Steel chips and coolant mist must not follow a turning ball screw into its greased nut. One seal at each end keeps them out; 8,000 are needed a year, the same for both ends.

Heights are from the nut's end face, outward positive.
- Screw: right hand, lead 5, crest 24. Its groove is a Gothic arch for 3.5 balls on a 25 circle. At height 7.6 the groove lies at 0°.
- Seat in the nut: 31 across, 2 deep, corner radius 0.5. A notch of 3 diameter, 1.5 deep, is centred on the seat's rim at 30°, anticlockwise seen from outside.
- A rigid cap closes the seat at height 0. Its bore narrows from 27.7 to 26.2 at its outer end, height 8. Nothing may stand past that end.
- Drag: 0.03 N m at most.

To seal a screw, the lip has to fill its groove as well as touch its crest. I mould the wiper in TPU of 80 Shore A, which stands wear and grease and stretches.

The lip is 0.8 mm thick, at the outer end, and follows the groove's twist with 0.15 mm of grip. It hangs on a sleeve that thins from about 1.1 to 0.6 mm and stands 0.35 mm inside the cap, so it gives instead of pinching the screw; the drag is still to be measured. The lip is closed all round. A slit of 0.6 mm would let it open and throw dirt off, but would also let coolant mist in: it would run right through the lip and stand open for over 1 mm above the screw's groove. Without one, the whole lip stretches by 0.15 mm on a radius of 10.6 mm, or 1.4%, which TPU does easily; the drag has to be measured on that lip.

The foot fills the seat with 0.05 mm of play. A bead 0.6 mm wide stands 0.3 mm proud, and the cap squeezes only that, from 2.3 to 2 mm. A lug in the notch fixes the angle, without which the lip would ride on the crest.

The model, in CadQuery:

```python
"""Wiper. z = 0 is the nut's end face; the lip reaches deepest into the screw's groove at +x."""

from math import cos, radians, sin, sqrt
import cadquery as cq

LEAD, PITCH_D, SCREW_D, BALL_D = 5, 25, 24, 3.5
ROOT_R = 0.5
RECESS_D = 31
RECESS_H = 2
ARCH_R, CONTACT, BALL_PLAY = 1.85, 45, 0.02  # Gothic arch of the ball groove
STEP_H = 8
NOSE_D, LIP_T, LIP_GRIP = 25.5, 0.8, 0.15  # the lip is closed all round, as a slit would let coolant mist in
SLEEVE_D = 27
SLEEVE_BORE = 24.4
FOOT_BORE, WIPER_PLAY, BEAD_D, BEAD_W, SQUEEZE = 25, 0.05, 29.4, 0.6, 0.3  # the cap squeezes only a bead on the foot
LUG_D, LUG_H, LUG_AT = 3, RECESS_H - ROOT_R, 30  # a lug in a notch of the seat keeps the lip in step with the groove
ARCH_SHIFT = (ARCH_R - (BALL_D + BALL_PLAY) / 2) * sin(radians(CONTACT))


def polar(radius, angle):
    return radius * cos(radians(angle)), radius * sin(radians(angle))


def arch(offset):
    """The Gothic arch about a ball's centre: its depth so far to the side, and likewise its half width at that depth."""
    return sqrt(ARCH_R**2 - (abs(offset) + ARCH_SHIFT) ** 2) - ARCH_SHIFT


foot = RECESS_D / 2 - WIPER_PLAY
crest = arch((PITCH_D - SCREW_D) / 2)
flank = [polar(PITCH_D / 2 - arch(crest * k / 8) - LIP_GRIP, 360 * crest * k / 8 / LEAD) for k in range(-8, 9)]
twist = 360 * LIP_T / LEAD
screw = (
    cq.Workplane("XY")
    .spline(flank)
    .threePointArc((LIP_GRIP - SCREW_D / 2, 0), flank[0])
    .close()
    .twistExtrude(2 * LIP_T, 2 * twist)
    .rotate((0, 0, 0), (0, 0, 1), -twist)
    .translate((0, 0, STEP_H - 1.5 * LIP_T))
)
lug = cq.Workplane("XY").moveTo(*polar(RECESS_D / 2, LUG_AT)).circle(LUG_D / 2 - WIPER_PLAY).extrude(-LUG_H)
wiper = (
    cq.Workplane("XZ")
    .polyline([
        (FOOT_BORE / 2, -RECESS_H), (foot - ROOT_R, -RECESS_H), (foot, -LUG_H), (foot, 0),
        ((BEAD_D + BEAD_W) / 2, 0), ((BEAD_D + BEAD_W) / 2, SQUEEZE),
        ((BEAD_D - BEAD_W) / 2, SQUEEZE), ((BEAD_D - BEAD_W) / 2, 0), (SLEEVE_D / 2, 0),
        (NOSE_D / 2, STEP_H), (0, STEP_H), (0, STEP_H - LIP_T), (SLEEVE_BORE / 2, STEP_H - LIP_T),
    ])
    .close()
    .revolve(360, (0, 0, 0), (0, 1, 0))
    .union(lug)
    .cut(screw)
)

result = wiper
```
